Floor plate of a 1.85 kg indoor robot; 200 a year. Datum: middle of the nose edge, x across, y to the tail, mm.

- Room: 210 x 290.
- Upper deck pillars, M3: (±82,25), (±87,114), (±82,210).
- Wheels 70 x 8: outer faces x=±93, axle y=69.5, 10 above the underside.
- Motor brackets, 32 wide, rise from below: outer faces x=±83, 1.5 thick, inner bend 1.5; M3 at (±71.5,59), (±71.5,80).
- Arm uprights, 3 thick, on x=±19.25: 6 mm tapered tabs at y=34, 64.5; M3 at y=50, 79. Arm torque 3.9 N m.
- Sensor plates, 3 thick: 6 mm tabs at (±14,21.5), (±35,31), (±73,31).
- Caster: 16 mm boss (0,232); flush M3 screws (±20,232).
- Battery 101 x 58 at (0,211), held by a 20 mm strap; end posts (±54,218.25).
- Board posts, M2.5: (69,174.5), (67.7,126.2), (-7.2,126.2), (-13.5,174.5), (-63,92), (9,92), (-55,140), (-23,173.5).
- Fuse holder, M3: (-77,124), (-69,124).

Nearly everything on this plate is a hole or a slot in a flat sheet, so I laser-cut it from 3 mm 5052-H32, then countersink, tumble and anodise it. At 200 a year a press tool would not pay.

The outline is 186 x 250, flush with the wheels' outer faces. Each wheel sits in a recess 76 long and 10 deep, which leaves 2 mm behind the tyre and 3.7 at its ends. A notch 3 mm deeper and 32.3 long locates the motor bracket and clears its bend.

Tab slots are 6.3 x 3.2, with relieved corners so that square tabs seat fully. The four upright slots are countersunk to 6.8 on top, so the tapered tabs find them when the arm is lowered in. The caster's screws are countersunk too, because the battery lies over them.

Two 22 x 3 slots leave a 29 mm bridge, and the strap goes round that and the pack. The corners are R15 at the nose and R45 at the tail.

The part in build123d (millimetres):

```python
"""Lower deck."""

from build123d import *

SHEET = 3
M3_CLEAR = 3.4
WASHER_T = 0.5
SLOT_PLAY, END_PLAY = 0.2, 0.3  # over the sheet as measured; at the ends of a tab
RELIEF_R, CORNER_R, EDGE_R = 0.4, 1.5, 1
TAB_W = 6
DECK_W, DECK_L, NOSE_BOW, NOSE_R, TAIL_R = 186, 250, 4, 15, 45
SIDES = (-1, 1)
PILLARS = [(side * x, y) for x, y in ((82, 25), (87, 114), (82, 210)) for side in SIDES]
AXLE_Y = 69.5
WHEEL_DISH = 1.5
RECESS_L, RECESS_DEPTH = 76, 10
SHAFT_L = 10
BRACKET_T = 1.5
BRACKET_W = 32
BRACKET_BEND_R = 1.5
BRACKET_HOLE_IN = 11.5
BRACKET_PITCH = 21
BRACKET_X = DECK_W / 2 - WHEEL_DISH - SHAFT_L + BRACKET_T  # the wheel is pressed on until the shaft is flush
BRACKET_HOLES = [(side * (BRACKET_X - BRACKET_HOLE_IN), AXLE_Y + way * BRACKET_PITCH / 2) for side in SIDES for way in SIDES]
CASTER_Y = 232
CASTER_PITCH = 40
CASTER_SEAT_D = 16.5
CASTER_HOLES = [(side * CASTER_PITCH / 2, CASTER_Y) for side in SIDES]
SINK_D = 6.8
SIDE_PLATE_X, SIDE_PLATE_Y, SIDE_TABS = 54, 29.5, 38
MIDDLE_PLATE_Y, MIDDLE_TABS = 20, 28
PLATE_SLOTS = [(x + side * pitch / 2, y + SHEET / 2) for side in SIDES
               for x, y, pitch in ((-SIDE_PLATE_X, SIDE_PLATE_Y, SIDE_TABS), (0, MIDDLE_PLATE_Y, MIDDLE_TABS), (SIDE_PLATE_X, SIDE_PLATE_Y, SIDE_TABS))]
SHOULDER_Y = 46
SHORT_STANDOFF = 35
INNER = (SHORT_STANDOFF + WASHER_T) / 2
FOOT_TABS = (12, -18.5)
FOOT_SCREWS = (-4, -33)
FOOT_TAB_SLOTS, FOOT_HOLES = ([(side * (INNER + SHEET / 2), SHOULDER_Y - x) for side in SIDES for x in row] for row in (FOOT_TABS, FOOT_SCREWS))
CELL_D, PACK_W, PACK_ROWS, PACK_Y = 14.5, 101, 4, 211
PACK_L = PACK_ROWS * CELL_D
STRAP_SLOT = (22, 3)
STRAP_BRIDGE = 29
STRAP_SLOTS = [(0, PACK_Y - PACK_L / 2 + y) for y in (-STRAP_SLOT[1] / 2, STRAP_BRIDGE + STRAP_SLOT[1] / 2)]
STOP_OFF = 3.5
STOPS = [(side * (PACK_W / 2 + STOP_OFF), PACK_Y + CELL_D / 2) for side in SIDES]
FUSE_AT = (-73, 141)
FUSE_EAR, FUSE_PITCH = -17, 8
FUSE_HOLES = [(FUSE_AT[0] + side * FUSE_PITCH / 2, FUSE_AT[1] + FUSE_EAR) for side in SIDES]
POST_HOLE = 3
MEGA_AT = (83, 177)
MEGA_HOLES = [(14, 2.5), (15.3, 50.8), (90.2, 50.8), (96.5, 2.5)]
POWER_AT = (-27, 133)
POWER_HOLES = [(-36, -41), (36, -41), (-28, 7), (4, 40.5)]
MEGA_POSTS = [(MEGA_AT[0] - x, MEGA_AT[1] - y) for x, y in MEGA_HOLES]
POWER_POSTS = [(POWER_AT[0] + x, POWER_AT[1] + y) for x, y in POWER_HOLES]
POSTS = MEGA_POSTS + POWER_POSTS + STOPS


def tab_slot(length):
    """The slot for a tab of that length along X, with play and relieved corners."""
    with BuildSketch() as slot:
        Rectangle(length + END_PLAY, SHEET + SLOT_PLAY)
        with GridLocations(length + END_PLAY - RELIEF_R, SHEET + SLOT_PLAY - RELIEF_R, 2, 2):
            Circle(RELIEF_R)
    return slot.sketch


def deck_blank():
    """The outline of both decks, with the pillar holes and the slots of the sensor plates."""
    half = DECK_W / 2
    with BuildSketch() as deck:
        with BuildLine():
            Polyline((half, NOSE_BOW), (half, DECK_L), (-half, DECK_L), (-half, NOSE_BOW))
            ThreePointArc((-half, NOSE_BOW), (0, 0), (half, NOSE_BOW))
        make_face()
        fillet(deck.vertices().group_by(Axis.Y)[0], NOSE_R)
        fillet(deck.vertices().group_by(Axis.Y)[-1], TAIL_R)
        with Locations(PILLARS):
            Circle(M3_CLEAR / 2, mode=Mode.SUBTRACT)
        with Locations(PLATE_SLOTS):
            add(tab_slot(TAB_W), mode=Mode.SUBTRACT)
    return deck.sketch


with BuildPart() as deck:
    with BuildSketch() as plan:
        add(deck_blank())
        with Locations((0, AXLE_Y)), GridLocations(DECK_W, 0, 2, 1):
            RectangleRounded(2 * RECESS_DEPTH, RECESS_L, CORNER_R, mode=Mode.SUBTRACT)
        fillet([v for v in plan.vertices() if abs(abs(v.Y - AXLE_Y) - RECESS_L / 2) < 0.01 and abs(v.X) > DECK_W / 2 - 0.01], EDGE_R)
        with Locations((0, AXLE_Y)), GridLocations(2 * BRACKET_X, 0, 2, 1):
            Rectangle(2 * (BRACKET_T + BRACKET_BEND_R), BRACKET_W + END_PLAY, mode=Mode.SUBTRACT)  # locates a motor bracket
        with Locations(FOOT_TAB_SLOTS):
            add(tab_slot(TAB_W), rotation=90, mode=Mode.SUBTRACT)
        with Locations((0, CASTER_Y)):
            Circle(CASTER_SEAT_D / 2, mode=Mode.SUBTRACT)
        with Locations(BRACKET_HOLES + FUSE_HOLES + FOOT_HOLES):
            Circle(M3_CLEAR / 2, mode=Mode.SUBTRACT)
        with Locations(POSTS):
            Circle(POST_HOLE / 2, mode=Mode.SUBTRACT)
        with Locations(STRAP_SLOTS):
            RectangleRounded(*STRAP_SLOT, EDGE_R, mode=Mode.SUBTRACT)
    extrude(amount=SHEET)
    with Locations([(x, y, SHEET) for x, y in CASTER_HOLES]):
        CounterSinkHole(M3_CLEAR / 2, SINK_D / 2, counter_sink_angle=90)
    with Locations([(x, y, SHEET) for x, y in FOOT_TAB_SLOTS]):
        CounterSinkHole(SHEET / 2, SINK_D / 2, counter_sink_angle=90)

result = deck.part
```
